A control console sits on top of a mast, and its handle gets pulled by the worker on the deck: 200 N, forward or backward, 187 mm above the console's underside. The mast is a 35 mm square tube with 2 mm walls. The console is folded from 1.5 mm soft steel sheet; its floor is flat over 122 mm from front to back and 430 mm across. This part joins the two by welding. The mast's axis lies 4 mm nearer to the worker than the console's middle. Gussets on the mast's left and right faces reach 45 mm outward. Two cables, 7 and 5 mm thick, come up inside the mast and enter the console through a rubber grommet over the mast's axis; its lip under the floor is 29 mm across and 2 mm thick. 300 a year.

Welded straight to the mast, the console's floor would yield. The pull makes 200 N × 187 mm = 37 N m, half of it on each side of the tube. It enters over the 35 mm width of the tube's front and rear walls, where 1.5 mm sheet would see about 1400 MPa. A 5 mm plate between them brings that down to about 130 MPa, and S235 yields at 235 MPa.

The plate is 120 mm from front to back, which keeps it on the flat of the floor, between the bends, where it can be welded along its edges. Across, it is 130 mm: the gussets end 62.5 mm from the mast's axis, so 2.5 mm remains beyond them for the weld.

A 30 mm hole lets the cables through and leaves room for the grommet's 29 mm lip. It is set 4 mm off the plate's middle, over the mast's axis, and just fits inside the tube's 31 mm opening, so the tube's wall is backed all round.

It is a flat S235 blank, laser cut, with 4 mm corners.

The model, in build123d:

```python
"""Mast head."""

from build123d import *

MAST_X = -764
MAST_HEAD = (120, 130, 5)  # spreads the handle's pull into the console's floor
CABLE_HOLE = 30
CONSOLE_X = -768
size = MAST_HEAD
holes = [(CABLE_HOLE, MAST_X - CONSOLE_X, 0)]
corner = 4

with BuildPart() as plate:
    with BuildSketch():
        RectangleRounded(size[0], size[1], corner) if corner else Rectangle(size[0], size[1])
        for d, x, y in holes:
            with Locations((x, y)):
                Circle(d / 2, mode=Mode.SUBTRACT)
    extrude(amount=size[2])

result = plate.part
```
